- Joins a caster and a levelling foot to each bottom corner of a welded steel cabinet frame. Left and right corners are mirror images.
- Datum: the frame's outer corner, x along the front, y toward the back.
- Above it: a post over x 0 to 40, y 0 to 60; a front tube over y 0 to 60 from x 40 on; a side tube over x 0 to 40 from y 60 on. All have 3 mm walls and end level.
- Caster: 68 mm square flange centred at (160, 42), four M6 screws on a 52 mm square. It swivels, and its wheel trails the swivel axis by 28 mm.
- Foot: M16 stud at (52, 80), which must rise freely between the tubes.
- Load: up to 2000 N on one caster or one foot.
- Indoors, on lab floors.
- 240 a year.

Since the tubes are steel and the load has to go into them for good, I weld on a plate of S235. It is 200 x 130 x 10, cut by laser, then drilled and tapped.

The caster's axis is under the front tube, but its wheel can swing to 10 mm inboard of that tube's edge. 2000 N x 10 mm is 20 N m, and across the flange's 68 mm that makes about 18 MPa. The foot is the worse case: its axis is 12 mm inboard of the side tube's edge. 2000 N x 12 mm is 24 N m, and across the 70 mm of plate beside the front tube that makes about 21 MPa.

Ten millimetres also give the M16 stud five turns of thread and the M6 screws a full grip without reaching the tube above. All holes run straight through, so the same plate turned over serves the mirrored corners and I need only one part. The inner corner has a 20 mm radius.

CAD program (CadQuery, mm):

```python
"""Corner plate."""

import cadquery as cq

WIDTH = 1000
HALF = WIDTH / 2
CORNER_PLATE = (200, 130, 10)
CASTER_X = 340
CASTER_Y = 42
CASTER_HOLES = 52
FOOT_X = 448
FOOT_Y = 80

length, width, thick = CORNER_PLATE
plate = (
    cq.Workplane("XY")
    .box(length, width, thick, centered=(False, False, True))
    .edges("|Z and <X and <Y").fillet(4)
    .edges("|Z and >X and <Y").fillet(8)
    .edges("|Z and >X and >Y").fillet(20)
    .edges("|Z and <X and >Y").fillet(4)
)
plate = (
    plate.faces(">Z").workplane(origin=(HALF - CASTER_X, CASTER_Y, 0))
    .rarray(CASTER_HOLES, CASTER_HOLES, 2, 2)
    .hole(6)
)
plate = plate.faces(">Z").workplane(origin=(HALF - FOOT_X, FOOT_Y, 0)).hole(16)

result = plate
```
